A toy dinosaur's tail is packed loose, and a child pushes it into the body without tools. This is its right half; 60,000 are needed a year.

Datum: centre of the body's end wall, on the middle plane; x rearward, y up.
- The wall is 1.8 mm thick, about 41 mm wide and 40 mm high, and faces rearward, 40 degrees down.
- Its middle opening reaches 6.65 mm from the middle plane and is 16.7 mm high there, 16.0 at its side. Two slots, 3.15 mm deep, narrow from 3.6 mm high at the middle plane to 3.2 at their sides. They lie 13.5 mm above and below the centre along the wall. Behind the middle opening the body is free to 16 mm from the wall's outer face.
- The left half has bosses for 2.3 mm tapping screws at (13, -11.5) and (38, -42), with 4.1 mm stubs 1.2 mm high, and a 2 mm pin, 3 mm long, at (87, -57.9).
- The floor is at y = -65.5. Stay within x = 140.
- A hand presses down with 20 N at x = 97.

The tail must hold by itself and still go in by hand, so half an arrowhead is moulded onto the front of the shell. Its two arms point back toward the tail. Their barbs stand 0.4 to 0.6 mm past the edges of the opening and spring out behind the wall. The backs of the barbs lean, so they clear the wall as they swing out. That also limits the pull they hold, which needs a test. Two keys, 3 mm high, fill the slots and stop the tail from twisting.

ABS is stiff enough for the shell and springy enough for the arms, and moulding gives skin and snap in one shot. The wall is 1.6 mm. The scaly skin leans at least 3 degrees to leave the mould.

Screw heads sink into 4.9 mm wells and bear 2.8 mm from the joint. A 2.2 mm hole near the tip takes the left half's pin, so the thin end stays in line without a third screw.

The model, in FreeCAD:

```python
"""Tail right. Drawn in side view, x rearward and y up: the centre of the body's end wall lies at (63, 65.5), and this half below z = 0."""

import FreeCAD as App
import Part
from FreeCAD import Vector
import math

DRAFT, PIN_DRAFT = 0.7, 0.6
SKIN_DRAFT = 3
GRAIN = 1  # between the control points of a skin
WALL = 1.8
THIN_WALL = 1.6
PLAY = 0.2  # running fits of moulded pieces
LEAD = 0.4  # chamfers that lead a pin into its hole
TAIL = (
    (74.5, 83.5, 48, 51, 20.7, 2.3, 2.3, 0.5),
    (84, 67, 62, 42, 17, 2.2, 2.2, 0.5),
    (92, 53, 73, 33, 14.5, 2.2, 2.2, 0.5),
    (100, 38.5, 84, 23, 12.3, 2.1, 2.1, 0.5),
    (109, 24.5, 97, 12, 10.3, 2.1, 2.1, 0.5),
    (119, 16.5, 113, 3.5, 8.5, 2, 2, 0.5),
    (131, 14, 131, 0.6, 7, 2, 2, 0.5),
    (146, 13.7, 148, 1, 6.2, 2, 2, 0.5),
    (159, 14.7, 161, 4, 5.2, 2, 2, 0.5),
    (169.5, 15.3, 171.5, 7.5, 4.2, 2, 2, 0.5),
)


def pairwise(items):
    """Each item with the next one."""
    return list(zip(items, items[1:]))


def running(steps):
    """The marks that a row of steps reaches, from 0."""
    marks = [0]
    for step in steps:
        marks.append(marks[-1] + step)
    return marks


def span(marks, mark):
    """The number of the gap between marks in which a mark lies."""
    return min(max(sum(m <= mark for m in marks) - 1, 0), len(marks) - 2)


def toward(start, length, degrees):
    """The point at a length and an angle from another."""
    return (start[0] + length * math.cos(math.radians(degrees)), start[1] + length * math.sin(math.radians(degrees)))


def heading(start, end):
    return math.degrees(math.atan2(end[1] - start[1], end[0] - start[0]))


def box(x0, x1, y0, y1, r=0.5):
    """The wheels of a rectangle with round corners."""
    return ((x0 + r, y0 + r, r), (x1 - r, y0 + r, r), (x1 - r, y1 - r, r), (x0 + r, y1 - r, r))


def placed(wheels, at, degrees=0):
    return tuple((*toward(at, math.hypot(x, y), heading((0, 0), (x, y)) + degrees), r) for x, y, r in wheels)


def creases(height, radius, *lines):
    """Ridges (or, below 0, furrows) of one size along several lines."""
    return tuple((height, radius, line) for line in lines)


def rings(rows, first, last, count, depth, radius):
    """Furrows across a limb, evenly spread between two of its rows."""
    lines = []
    for k in range(count):
        whole, part = divmod(first + (last - first) * k / (count - 1), 1)
        ax, ay, bx, by = (a + (b - a) * part for a, b in zip(rows[int(whole)][:4], rows[int(whole) + 1]))
        lines.append(((ax + (ax - bx) / 5, ay + (ay - by) / 5), (bx + (bx - ax) / 5, by + (by - ay) / 5)))
    return creases(-depth, radius, *lines)


TAIL_FOLDS = rings(TAIL, 0.7, 5, 11, 0.2, 2)
TAIL_SCALES = (4, 0.3)
SMALL = dict(pilot=1.8, clear=2.5, well=4.9)
SPIGOT, HEAD_SEAT = 1.2, 2.8  # a boss enters the other half so far; the screw's head bears so far behind the parting
SEAM_AT, SEAM_SLOPE = (63, 65.5), -40  # the tail is packed loose and clicks in here
TAIL_SCREWS, TAIL_PIN = ((76, 54), (101, 23.5)), (150, 7.6)
PLUG_HALF, PLUG_HEIGHT, PLUG_KEYS, BARB = 8, 6.5, 13.5, 0.7
BARB_LAND, BARB_RELIEF = 0.4, 0.3  # a barb swings toward the tail as it is pressed in; its back leans away, so that it springs out behind the wall


def between(table, marks, mark):
    """The line of a table at a mark, read off straight between its neighbours."""
    k = span(marks, mark)
    part = (mark - marks[k]) / (marks[k + 1] - marks[k])
    return [a + (b - a) * part for a, b in zip(table[k], table[k + 1])]


def faired(rows, count):
    """Many rows, on a smooth curve through the few that are given."""
    gaps = [(math.dist(a[:2], b[:2]) + math.dist(a[2:4], b[2:4])) / 2 for a, b in pairwise(rows)]
    rates = [[(v - u) / gap for u, v in zip(a, b)] for (a, b), gap in zip(pairwise(rows), gaps)]
    slopes = [rates[0], *([(p + q) / 2 for p, q in zip(a, b)] for a, b in pairwise(rates)), rates[-1]]
    marks, out = running(gaps), []
    for i in range(count + 1):
        mark = marks[-1] * i / count
        k = span(marks, mark)
        t, gap = (mark - marks[k]) / gaps[k], gaps[k]
        out.append([(1 + 2 * t) * (1 - t) ** 2 * a + t * (1 - t) ** 2 * gap * p + t * t * (3 - 2 * t) * b + t * t * (t - 1) * gap * q
                    for a, b, p, q in zip(rows[k], rows[k + 1], slopes[k], slopes[k + 1])])
    return out


def sections(rows, depth, domes, step):
    """Rows at even steps, for the surface that lies at a depth under the skin; each end is domed over the length given."""
    fine, inner, run = faired(rows, 300), [], [0]
    for k, row in enumerate(fine):
        before, after = fine[max(k - 1, 0)], fine[min(k + 1, len(fine) - 1)]
        across = Vector(row[2] - row[0], row[3] - row[1], 0)
        across.normalize()
        moves = [Vector(after[i] - before[i], after[i + 1] - before[i + 1], 0) for i in (0, 2)]
        ahead = [abs(move.cross(across).z) for move in moves]
        back, belly = [Vector(row[i], row[i + 1], 0) + across * (way * depth * min(move.Length / gain, 1.8))
                       for i, way, move, gain in zip((0, 2), (1, -1), moves, ahead)]
        inner.append([back.x, back.y, belly.x, belly.y, row[4] - depth * math.hypot(1, 2 * (after[4] - before[4]) / sum(ahead)), *row[5:]])
        run.append(run[-1] + sum(ahead) / 4)
    run, table = run[:-1], []
    turns = [math.radians(a) for a in range(4, 90, 2)]
    places = [(domes[0] - (domes[0] - depth) * math.cos(t), math.cos(t)) for t in turns if domes[0]]
    places += [(domes[0] + (run[-1] - sum(domes)) * k / 300, 0) for k in range(301)]
    places += [(run[-1] - domes[1] + (domes[1] - depth) * math.cos(t), math.cos(t)) for t in turns[::-1] if domes[1]]
    for mark, out in places:
        ax, ay, bx, by, width, n_back, n_belly, mid = between(inner, run, mark)
        cx, cy, f = ax + (bx - ax) * mid, ay + (by - ay) * mid, math.sqrt(1 - out * out)
        table.append([cx + (ax - cx) * f, cy + (ay - cy) * f, cx + (bx - cx) * f, cy + (by - cy) * f, width * (1 - out ** n_back) ** (1 / n_back), n_back, n_belly, mid])
    marks = running(math.hypot((math.dist(a[:2], b[:2]) + math.dist(a[2:4], b[2:4])) / 2, b[4] - a[4]) for a, b in pairwise(table))
    count = max(round(marks[-1] / step), 16)
    return [between(table, marks, marks[-1] * k / count) for k in range(count + 1)]


def chisel(strokes):
    """The height that the strokes add to the skin, as a function of the place in side view."""
    cuts = []
    for height, radius, line in strokes:
        for _ in range(2):
            line = [line[0], *((a[0] + (b[0] - a[0]) * t, a[1] + (b[1] - a[1]) * t) for a, b in pairwise(line) for t in (0.25, 0.75)), line[-1]]
        xs, ys = zip(*line)
        cuts.append((height, radius, pairwise(line), min(xs) - radius, max(xs) + radius, min(ys) - radius, max(ys) + radius))

    def gap(x, y, a, b):
        dx, dy = b[0] - a[0], b[1] - a[1]
        t = min(max(((x - a[0]) * dx + (y - a[1]) * dy) / (dx * dx + dy * dy), 0), 1)
        return math.hypot(x - a[0] - t * dx, y - a[1] - t * dy)

    return lambda x, y: sum(height * math.cos(min(min(gap(x, y, *leg) for leg in legs) / radius, 1) * math.pi / 2) ** 2
                            for height, radius, legs, x0, x1, y0, y1 in cuts if x0 < x < x1 and y0 < y < y1)


def pebbled(x, y, size, height):
    """The height of the scales at a place: they stand in uneven rows, with a furrow between each two."""
    u, v = x / size, y / size / 0.85
    near, next_near, *_ = sorted(math.hypot(i + j % 2 / 2 + math.sin(7 * i + 13 * j) / 4 - u, 0.85 * (j + math.sin(11 * i + 5 * j) / 4 - v))
                                 for i in range(round(u) - 2, round(u) + 2) for j in range(round(v) - 1, round(v) + 2))
    return height * (0.4 + 0.6 * math.sin(min((next_near - near) / 0.5, 1) * math.pi / 2))


def carved_section(row, count, folds, scales, depth):
    """The points of one section, which stands on the parting plane (or reaches past it), carved and drafted."""
    ax, ay, bx, by, width, n_back, n_belly, mid = row
    past = 0.5 if depth else 0
    length, lean, arch = math.hypot(bx - ax, by - ay), math.tan(math.radians(SKIN_DRAFT)), []
    for k in range(121):
        c, s = math.cos(k * math.pi / 120), abs(math.sin(k * math.pi / 120))
        n, half = (n_back, length * mid) if c > 0 else (n_belly, length * (1 - mid))
        r = (abs(c) ** n + s ** n) ** (-1 / n)
        arch.append((length * mid - (half - min(lean * width, half / 2) * r * s) * r * c, (width + past) * r * s - past))
    marks = running(math.dist(a, b) for a, b in pairwise(arch))
    plain = [between(arch, marks, marks[-1] * k / count) for k in range(count + 1)]
    place, carved = lambda u: (ax + (bx - ax) * u / length, ay + (by - ay) * u / length), []
    for k, (u, z) in enumerate(plain):
        way = math.radians(heading(plain[k - 1], plain[k + 1])) if 0 < k < count else math.pi / 2 * (-1 if k else 1)
        at = place(u - depth * math.sin(way))
        fold = folds(*at)
        rise = fold + (pebbled(*at, *scales) * min(z / 4, 1) * min(max(1 + fold / 0.5, 0), 1) if scales else 0)
        carved.append([u - rise * math.sin(way), z + rise * math.cos(way) if 0 < k < count else -past])
    for k in range(count // 2, count):
        for near, far, way in ((carved[k], carved[k + 1], 1), (carved[count - k], carved[count - k - 1], -1)):
            far[0] = near[0] + way * max(way * (far[0] - near[0]), min(lean * abs(far[1] - near[1]), length / count / 4))
    return [(*place(u), z) for u, z in carved]


def draped(net):
    """A cubic spline face that follows a net of points and never overshoots it: the points are its control points."""
    def padded(line):
        return [line[0], (line[0] * 2 + line[1]) * (1 / 3), *line[1:-1], (line[-1] * 2 + line[-2]) * (1 / 3), line[-1]]

    points = [[Vector(*p) for p in row] for row in net]
    columns = [padded(line) for line in zip(*(padded(row) for row in points))]
    degree = len(net) + len(columns) + 4  # more than there are points: the kernel then gives a cubic span for each gap
    surface = Part.BSplineSurface()
    surface.approximate(Points=points, DegMin=degree, DegMax=degree, Continuity=2, Tolerance=0.01, ParamType="ChordLength")
    for j, column in enumerate(columns, 1):
        for i, point in enumerate(column, 1):
            surface.setPole(i, j, point)
    return surface.toShape()


def skin(rows, depth, domes, folds, scales):
    """Half a sculpted body, on z = 0. With a depth: what lies so far under its skin, reaching past z = 0."""
    step = 2.2 if depth else GRAIN
    count = 2 * max(round(max(math.dist(r[:2], r[2:4]) / 2 + r[4] for r in rows) * 0.8 / step), 6)
    relief = chisel(() if depth else folds), () if depth else scales
    net = [carved_section(row, count, *relief, depth) for row in sections(rows, depth, domes, step)]
    hide = draped(net)
    rims, arches = [[edge for edge in hide.Edges if (abs(edge.CenterOfMass.z - net[0][0][2]) < 1e-4) == flat] for flat in (True, False)]
    chords = [Part.makeLine(arch.Vertexes[0].Point, arch.Vertexes[-1].Point) for arch in arches]
    floor = Part.Face(Part.Wire([rims[0], chords[0], rims[1], chords[1]]))
    ends = [Part.Face(Part.Wire([arch, chord])) for arch, chord in zip(arches, chords)]
    hull = Part.makeCompound([hide, floor, *ends])
    hull.sewShape()
    return Part.makeSolid(hull.Shells[0])


def belt(wheels, grow=0, z=0):
    """The outline of a belt round wheels (x, y, radius), anticlockwise; a radius below 0 makes a hollow."""
    wheels = [(x, y, r + grow) for x, y, r in wheels]
    ways = [heading(a, b) - 90 - math.degrees(math.asin((b[2] - a[2]) / math.dist(a[:2], b[:2]))) for a, b in pairwise(wheels + wheels[:1])]
    edges = []
    for k, (wheel, after) in enumerate(pairwise(wheels + wheels[:1])):
        wrap = (ways[k] - ways[k - 1]) % 360 - (360 if wheel[2] < 0 else 0)
        edges.append(Part.Arc(*(Vector(*toward(wheel, wheel[2], ways[k - 1] + wrap * part), z) for part in (0, 0.5, 1))).toShape())
        edges.append(Part.makeLine(Vector(*toward(wheel, wheel[2], ways[k]), z), Vector(*toward(after, after[2], ways[k]), z)))
    return Part.Wire(edges)


def prism(wheels, z0, z1, grow=0, draft=DRAFT):
    """A belt's outline, true at z0 and narrowing by the draft toward z1 (widening, if the draft is below 0)."""
    return Part.makeLoft([belt(wheels, grow, z0), belt(wheels, grow - abs(z1 - z0) * math.tan(math.radians(draft)), z1)], True, True)


def post(at, d, z0, z1, draft=DRAFT):
    """A round post, d across at z0 and narrowing by the draft toward z1."""
    base, high = Vector(*at, z0), z1 - z0
    return Part.makeCone(d / 2, d / 2 - high * math.tan(math.radians(draft)), high, base) if draft else Part.makeCylinder(d / 2, high, base)


def funnel(at, d, z, lead=LEAD):
    """The chamfer at the mouth of a hole that runs from z along +z."""
    return post(at, d + 2 * lead, z, z + lead + 0.1, 45)


def through(wheels, grow=0, draft=DRAFT):
    """A cut across the whole half, true on the parting plane and drafted from it."""
    return prism(wheels, -2, 45, grow - 2 * math.tan(math.radians(draft)), -draft)


def pillar(at, d, end, bore=0):
    """A boss that hangs from the wall of a half and ends at a height, cored up to that wall."""
    solid = post(at, d, end, 45, -DRAFT)
    return solid.cut(post(at, bore + 0.02, end - 1, 46, PIN_DRAFT)) if bore else solid


def wells(places, screw):
    """Where the heads of the screws go in."""
    return [post(at, screw["well"], HEAD_SEAT, 45, -DRAFT) for at in places]


def screwing(places, screw):
    """What the screws between two halves ask of this one: bosses in its room, and holes through it."""
    spigot, bosses, holes = screw["pilot"] + 2.3, [], []
    for at in places:
        bosses.append(pillar(at, screw["well"] + 2.4, -1))
        holes += [post(at, screw["clear"], 0, 4, 0), post(at, spigot + 0.15, -1, SPIGOT + 0.1, 0), funnel(at, spigot + 0.15, 0)]
    return bosses, holes + wells(places, screw)


def at_seam(wheels):
    return placed(wheels, SEAM_AT, SEAM_SLOPE)


def tail_form(depth):
    return skin(TAIL, depth, (0, 4.5), TAIL_FOLDS, TAIL_SCALES).cut(through(at_seam(box(-40, 0.05, -40, 40)), depth))


def tail_plug():
    """An arrowhead that clicks into the trunk, and two keys."""
    tip, hook = -13, -WALL - PLAY
    crest = hook - 0.1 - BARB_RELIEF
    parts = [prism(at_seam(box(tip, 1, -1.9, 1.9)), 0, PLUG_HEIGHT), *(prism(at_seam(box(-3, 1, y - 1.5, y + 1.5)), 0, 3) for y in (-PLUG_KEYS, PLUG_KEYS))]
    for way in (1, -1):
        arm = ((tip + 1.2, 1, 1), (tip + 1.2, 3.6, 0.6), (crest - BARB_LAND, PLUG_HALF + BARB, 0.1), (crest, PLUG_HALF + BARB, 0.1), (hook + 0.05, PLUG_HALF, -0.05),
               (-0.9, PLUG_HALF - 0.35, 0.3), (-0.9, PLUG_HALF - 1, 0.3), (hook - 1.2, PLUG_HALF - 2, -0.6), (tip + 2.9, 2.2, -0.6))
        parts.append(prism(at_seam(tuple((x, y * way, r) for x, y, r in arm[::-way])), 0, PLUG_HEIGHT - 1.5))
    return parts


bosses, holes = screwing(TAIL_SCREWS, SMALL)
room = tail_form(THIN_WALL).cut([*bosses, pillar(TAIL_PIN, 4.4, -1, 2 + PLAY)])
half = tail_form(0).cut(room)
half = half.fuse(tail_plug()).removeSplitter()
half = half.cut(holes)

# Halves are drawn as left ones; this turns a right one over.
result = half.mirror(Vector(0, 0, 0), Vector(0, 0, 1))
Part.show(result)
```
